Users fold the lower sash pane of our fume hood up by a small handle, and the same handle must hold the pane there on a magnet. Please design it, for 2,000 hoods a year with one on each.

Take the fold axis as datum. The faces of both panes lie 9.5 mm behind it. The handle sits on the lower pane, 301 mm from the axis, over two 4.5 mm holes 56 mm apart that are open to screws from behind. On the upper pane, also 301 mm from the axis, is a round catch 22 mm across and 6 mm high with a ring magnet under its face.

The upper pane leans back 12.5°. The folded pane must come to rest past upright, so that its weight helps the magnet. Pulling it off takes about 20 N, an estimate still to be tested. Fingers need to get behind the grip. Solvent vapours reach the handle.

The magnet needs iron to draw on, so the handle is mild steel, laser-cut from 10 mm plate as a flat bridge and powder-coated against the vapours. No separate keeper is needed: the grip bar itself lands on the catch.

Its height of 22 mm sets where the pane stops. Against the 6 mm catch it holds the panes 1.7° short of parallel, a fold of 178°. With the upper pane leaning back 12.5°, the folded one rests about 11° past upright.

The bar is 6 mm thick and leaves a window of 44 × 16 mm for the fingers. At 20 N in the middle it sees 20 × 44 / 4 / 60 mm³ = 3.7 MPa, so the steel is there for the magnet, not for strength. The legs are 12 mm wide, which leaves 4 mm beside an M4 thread. They are tapped 10 mm deep from the pane's side, so no screw shows in front.

The part in CadQuery (millimetres):

```python
"""Pull. Steel, so that the magnet on the upper leaf holds the sash folded.

The origin is midway between the feet, on the lower pane's face, with z pointing out of the pane; the fold axis runs along x at y = 301, z = 9.5.
"""

import cadquery as cq

LOW = (True, True, False)
PULL_L = 68
PULL_W = 10
PULL_H = 22
PULL_BAR = 6
PULL_PITCH = 56
PULL_THREAD, PULL_PILOT = 10, 13  # M4 from inside

pull = (
    cq.Workplane("XY")
    .box(PULL_L, PULL_W, PULL_H, centered=LOW)
    .cut(cq.Workplane("XY").box(2 * PULL_PITCH - PULL_L, PULL_W, PULL_H - PULL_BAR, centered=LOW))
    .edges("|Y")
    .edges("not <Z")
    .fillet(2)
)

feet = cq.Workplane("XY").rarray(PULL_PITCH, 1, 2, 1)
pull = pull.cut(feet.circle(2).extrude(PULL_THREAD))
pull = pull.cut(feet.circle(3.3 / 2).extrude(PULL_PILOT))

result = pull
```
